Six pins are wanted, one for the main swivel of each leg on a walking robot.

Datum is the top face of the leg's fork, z up. The fork's upper ear runs from 0 to −50 mm and its lower ear from −306 to −346, both bored 60 mm. Between them are two greased bronze bushes, also 60 mm in the bore, from −52 to −132 and from −224 to −304. A 6 mm locking plate with a 60.3 mm hole lies on the upper ear and stops the pin from turning with the bushes.

The leg swings 35° each way. Under a loaded foot the joint is tilted with 30 kN m: about 174 kN on each bush and 100 kN on each ear. Grease reaches the bushes from their housing. The pin must go in and out by hand in the workshop.

Bending sets the material. The upper ear pushes with 100 kN, 67 mm from the middle of the nearest bush: 6.7 kN m on a section of 21,100 mm³ is about 317 MPa, at every step. I choose 42CrMo4 and leave the pin solid. Grease arrives from the housing, so a cross hole would only add a notch.

The surface has to resist wear in bronze, so the pin is turned, induction hardened and ground to 59.94 mm, which gives 0.06 mm of play. The end at the locking plate stays soft, because the plate is welded on there; that end lies in the ear, where nothing turns. Soft or not, 42CrMo4 cracks beside a weld made cold, and the pin hangs in the fork by this weld alone. So the end is heated to about 250 °C before welding and cools slowly under a blanket.

The pin is 358 mm long. It stands 3 mm out of the lower ear and 3 mm above the plate, which leaves a step for the weld. Chamfers of 2 mm guide it through the four bores.

CAD program (CadQuery, mm):

```python
"""King pin."""

import cadquery as cq

KING_D = 60  # pins
PIN_PLAY = 0.06
KING_GAP = 256
FLAG_T = 6
PIN_PROUD, PIN_CHAMFER = 3, 2
EAR_T = 50
LOWER_EAR_T = 40

diameter, width = KING_D, KING_GAP + EAR_T + LOWER_EAR_T
# The underside of the locking plate, on the fork's top face, is z = 0.
tip, top = -width - PIN_PROUD, FLAG_T + PIN_PROUD

result = (
    cq.Workplane("XY", origin=(0, 0, tip))
    .circle((diameter - PIN_PLAY) / 2)
    .extrude(top - tip)
    .faces("<Z or >Z")
    .edges()
    .chamfer(PIN_CHAMFER)
)
```
